In a self-inking stamp this piece holds the rubber text and turns it over between ink pad and paper. Datum: the axle's axis at mid-length, text facing up.

- Axle: 2.5 mm steel wire, held 34.6 mm out at each end. It pushes the carrier onto the paper with 50 N, briefly 120 N, and bows.
- Text plate: 58 x 22 mm, stuck on with a 0.1 mm film, its back 2.8 mm above the axis.
- At each end, behind the axle's path, stands a rack of two teeth from 27.7 mm outwards. It turns pins 5.8 mm from the axis: a 2.5 mm one below, and 5 mm ones to front and back.
- From 29.6 to 31.2 mm out, a 2.7 mm track takes the lower pin and must keep the text level over the paper. Legs close the space at 31.2 mm.
- With the ink pad removed, the carrier can swing back onto the upper tooth; the next press must right it.
- Annual quantity: 200,000.

Even pressure and a sure turn settle the shape; ABS suits both, and takes adhesive tape. Two slides form the ends.

- The flat face, 58.6 x 24 mm, is a 1.2 mm plate over a ribbed skirt. A bowed keel, deepest in the middle, stiffens it.
- The axle presses first on two saddles 13 mm from the middle. The end holes are 0.2 mm oval, so the ends bear only once the wire has bowed. With end bearings alone, the middle would get its pressure only through the plate's stiffness.
- The holes are 2.6 mm, a close fit that limits tilt.
- Each end has a 2.5 mm stud, which reaches 30.8 mm out and has 0.1 mm of play a side in the track, and two 5 mm shoulders.
- The shoulders have flat heels. These land on the upper tooth when the carrier swings back, and limit the swing.

The studs also stop the spin, so samples need a slam test.

The part in FreeCAD (millimetres):

```python
"""Die carrier."""

import math

import FreeCAD as App
import Part
from FreeCAD import Vector

SIDES = (-1, 1)
PLAY = 0.2  # running clearance between mouldings
DRAFT = 0.6
WALL, RIB, ROOT_R, LEAD_IN = 1.6, 1.1, 0.5, 0.4
DIE_T = 2.3
TAPE_T = 0.1
PAD_Z = 34.1
INK_Z = PAD_Z + 0.7  # the die's face at rest; the play of tray and axle leaves it 0.4 deep in the pad
AXLE_D = 2.5
AXLE_Z = 29.7
TRACK = AXLE_D + PLAY  # width of the track, in which the wire runs as well as the studs
SEAT = AXLE_D + 0.1  # its close seat in the carrier keeps the die level
ROLL_R, STUD_D, SHOULDER_D = 5.8, TRACK - PLAY, 5  # pitch radius and pins of the carrier's pinion
HEEL_L = 3.5  # a shoulder's flat heel lands on the upper tooth when the carrier swings back with the tray out
LEG_X = 34.6
LEG_T = 6.8
LEG_IN = LEG_X - LEG_T / 2
FACE_Z = INK_Z - DIE_T - TAPE_T - AXLE_Z
CARRIER_L, CARRIER_W, SKIRT_L, SKIRT_Z = 58.6, 24, 54, -2.3
KEEL_Y, KEEL_T, KEEL_END, KEEL_MID = 2.2, 1.4, -4.2, -6.7
PLATEN_Z, POCKETS = 1.5, 4
SADDLE_X, AXLE_BOW = 13, 0.2  # the axle presses on two saddles, and bows so far before it bears at the ends
STUD_END = LEG_IN - 2 * PLAY
STUD_TIP = -ROLL_R - 0.5  # the studs' posts hang a little below the keel's ends
SEAM = 0.1

ORIGIN, X, Y, Z = Vector(0, 0, 0), Vector(1, 0, 0), Vector(0, 1, 0), Vector(0, 0, 1)


def drafted_block(length, width, z, height, draft):
    """A block that narrows away from its base at z; with a negative height it hangs down."""
    rise = abs(height)
    inset = rise * math.tan(math.radians(draft))
    x, y = length / 2, width / 2
    block = Part.makeWedge(-x, 0, -y, inset - y, inset - x, x, rise, y, y - inset, x - inset)
    return block.rotated(ORIGIN, X, math.copysign(90, height)).translated(Vector(0, 0, z))


def arched_prism(start, middle, stop, corners, travel):
    """An arc closed by straight lines through the corners, and extruded."""
    arc = Part.Arc(start, middle, stop).toShape()
    lines = Part.makePolygon([stop] + corners + [start])
    return Part.Face(Part.Wire([arc] + lines.Edges)).extrude(travel)


def carrier_bore():
    """The axle's hole in the carrier's right end: countersunk, and oval toward the platen."""
    sections = []
    for x, grow in (SKIRT_L / 2 - WALL - PLAY, 0), (SKIRT_L / 2 - LEAD_IN, 0), (SKIRT_L / 2, LEAD_IN), (STUD_END, LEAD_IN):
        r = SEAT / 2 + grow
        low, high = -grow, AXLE_BOW - grow
        p1, p2 = Vector(x, -r, low), Vector(x, -r, high)
        p3, p4 = Vector(x, r, high), Vector(x, r, low)
        section = Part.Wire([
            Part.LineSegment(p1, p2).toShape(),
            Part.Arc(p2, Vector(x, 0, high + r), p3).toShape(),
            Part.LineSegment(p3, p4).toShape(),
            Part.Arc(p4, Vector(x, 0, low - r), p1).toShape(),
        ])
        sections.append(section)
    return Part.makeLoft(sections, True, True)


end, skirt = CARRIER_L / 2, SKIRT_L / 2
pitch, depth = (SKIRT_L - 2 * WALL + RIB) / POCKETS, PLATEN_Z + ROLL_R + STUD_D

# Platen whose ends overhang a hollow skirt
undercut_points = [(skirt, 0), (skirt, SKIRT_Z), (end, SKIRT_Z), (end, FACE_Z - RIB), (skirt, 0)]
undercut = Part.Face(
    Part.makePolygon([Vector(x, -CARRIER_W, z) for x, z in undercut_points])
).extrude(Vector(0, 2 * CARRIER_W, 0))

pocket_l, pocket_w, pocket_h = pitch - RIB, CARRIER_W - 2 * WALL, PLATEN_Z - SKIRT_Z
corner_r = 2 * ROOT_R
corner_top_r = corner_r - pocket_h * math.tan(math.radians(1))
square_corners, round_corners = [], []
for sx, sy, angle in (1, 1, 0), (-1, 1, 90), (-1, -1, 180), (1, -1, 270):
    centre = Vector(sx * (pocket_l / 2 - corner_r), sy * (pocket_w / 2 - corner_r), SKIRT_Z)
    square = Part.makeBox(2 * corner_r, 2 * corner_r, pocket_h)
    rounded = Part.makeCone(corner_r, corner_top_r, pocket_h, ORIGIN, Z, 90)
    square_corners.append(square.rotated(ORIGIN, Z, angle).translated(centre))
    round_corners.append(rounded.rotated(ORIGIN, Z, angle).translated(centre))
pocket = (
    drafted_block(pocket_l, pocket_w, SKIRT_Z, pocket_h, 1)
    .cut(square_corners)
    .multiFuse(round_corners)
    .removeSplitter()
)
if pocket.ShapeType != "Solid":
    pocket = pocket.Solids[0]
pocket = pocket.makeFillet(ROOT_R, [e for e in pocket.Edges if e.BoundBox.ZMin > PLATEN_Z - 0.01])
pockets = [pocket.translated(Vector((i - (POCKETS - 1) / 2) * pitch, 0, 0)) for i in range(POCKETS)]

carrier = drafted_block(CARRIER_L, CARRIER_W, FACE_Z, SKIRT_Z - FACE_Z, 1)
carrier = carrier.cut([undercut, undercut.mirror(ORIGIN, X)] + pockets)

# Bowed keel with a post at each end, split by a channel for the axle
posts = arched_prism(
    Vector(-skirt, -STUD_D / 2, -ROLL_R),
    Vector(-skirt, 0, -ROLL_R - STUD_D / 2),
    Vector(-skirt, STUD_D / 2, -ROLL_R),
    [Vector(-skirt, KEEL_Y, 0), Vector(-skirt, -KEEL_Y, 0)],
    Vector(SKIRT_L, 0, 0),
)
keel_envelope = drafted_block(CARRIER_L, 2 * KEEL_Y + KEEL_T, PLATEN_Z, -depth, DRAFT)
keel = arched_prism(
    Vector(-skirt, -CARRIER_W, KEEL_END),
    Vector(0, -CARRIER_W, KEEL_MID),
    Vector(skirt, -CARRIER_W, KEEL_END),
    [Vector(skirt, -CARRIER_W, FACE_Z), Vector(-skirt, -CARRIER_W, FACE_Z)],
    Vector(0, 2 * CARRIER_W, 0),
)
keel = keel.fuse(posts).common(keel_envelope)
spread = 2 * depth * math.tan(math.radians(DRAFT))
channel = drafted_block(
    SKIRT_L - 2 * WALL + spread, 2 * KEEL_Y - KEEL_T + spread, PLATEN_Z - depth, depth, DRAFT
)
saddles = [
    Part.makeBox(2 * RIB, 2 * KEEL_Y, FACE_Z - SEAT / 2, Vector(s * SADDLE_X - RIB, -KEEL_Y, SEAT / 2))
    for s in SIDES
]
carrier = carrier.fuse(keel).cut(channel).multiFuse(saddles)

# At each end a pinion of two heeled shoulders and a flat-tipped stud, which also runs in the track
outlines = []
for inset in (0, KEEL_T):
    r, heel = SHOULDER_D / 2 - inset, ROLL_R + HEEL_L - inset
    outlines.append(
        arched_prism(
            Vector(skirt, ROLL_R, -r),
            Vector(skirt, ROLL_R - r, 0),
            Vector(skirt, ROLL_R, r),
            [Vector(skirt, heel, r), Vector(skirt, heel, -r)],
            Vector(end - skirt - SEAM, 0, 0),
        )
    )
shoulder = outlines[0].cut(outlines[1])
stud = Part.makeCylinder(STUD_D / 2, STUD_END - skirt, Vector(skirt, 0, -ROLL_R), X)
for part in (shoulder, shoulder.mirror(ORIGIN, Y), stud):
    carrier = carrier.fuse(part).fuse(part.mirror(ORIGIN, X))

tips = [Part.makeCylinder(ROLL_R, STUD_D, Vector(s * end, 0, STUD_TIP - STUD_D)) for s in SIDES]
bore = carrier_bore()
result = carrier.cut(tips).cut(bore).cut(bore.mirror(ORIGIN, X)).removeSplitter()
Part.show(result)
```
